Cables roll in loops round a robot's waist joint, and this guide must keep them on their circle and away from the end stop beside them. The datum is the waist axis, with z = 0 on four bosses in the pedestal, which have M4 threads on a 174 mm circle at 45° to the axes. Inside, a cable carrier 152 mm across turns, and from z = 45 up two cable clips under the turntable sweep out to radius 77; outside, the stop's housing begins at radius 80.5; above, the turntable's ceiling passes at z = 63, and a lug sweeps outside radius 84 from z = 47 up. The cables only lean on the guide, the space is closed and dry, and 300 are needed a year.

The load is slight and the shape is a plain drum, so it is printed in PETG, upright, with no support and no tool.

The radial room runs from 77 mm at the clips to 80.5 mm at the stop's housing. A bore of 156 mm and a 2 mm wall use it up to radius 80: 1 mm of play for the turning clips, 2 mm for the carrier and 0.5 mm to the housing. The smooth bore lets the cables slide.

The drum is 61.5 mm high and ends 1.5 mm below the turntable's ceiling, so no cable can slip over its edge. The lug passes 4 mm outside it.

Four ears, 12 mm wide and 3 mm thick, reach out to the bosses. They lie at the foot, well under the lug, and print flat on the bed.

The part in CadQuery (millimetres):

```python
"""Loop guide."""

import cadquery as cq

CLEAR = {2.5: 2.9, 3: 3.4, 4: 4.5, 5: 5.5, 6: 6.6, 8: 9}


class GUIDE:
    # keeps the loops on their circle and away from the stop
    bore = 156
    wall = 2
    seat = 205
    top = 266.5
    circle = 174
    ear = 12
    ear_high = 3


def make_loop_guide():
    """A drum round the J1 cable loops, with four ears."""
    high = GUIDE.top - GUIDE.seat
    ear_middle = (GUIDE.bore + GUIDE.circle) / 4
    ear_long = (GUIDE.circle - GUIDE.bore) / 2 + GUIDE.ear
    return (
        cq.Workplane("XY")
        .circle(GUIDE.bore / 2 + GUIDE.wall)
        .extrude(high)
        .polarArray(ear_middle, 45, 360, 4)
        .slot2D(ear_long, GUIDE.ear)
        .extrude(GUIDE.ear_high)
        .pushPoints([(0, 0)])
        .circle(GUIDE.bore / 2)
        .cutBlind(high)
        .polarArray(GUIDE.circle / 2, 45, 360, 4)
        .circle(CLEAR[4] / 2)
        .cutBlind(GUIDE.ear_high)
    )


result = make_loop_guide()
```
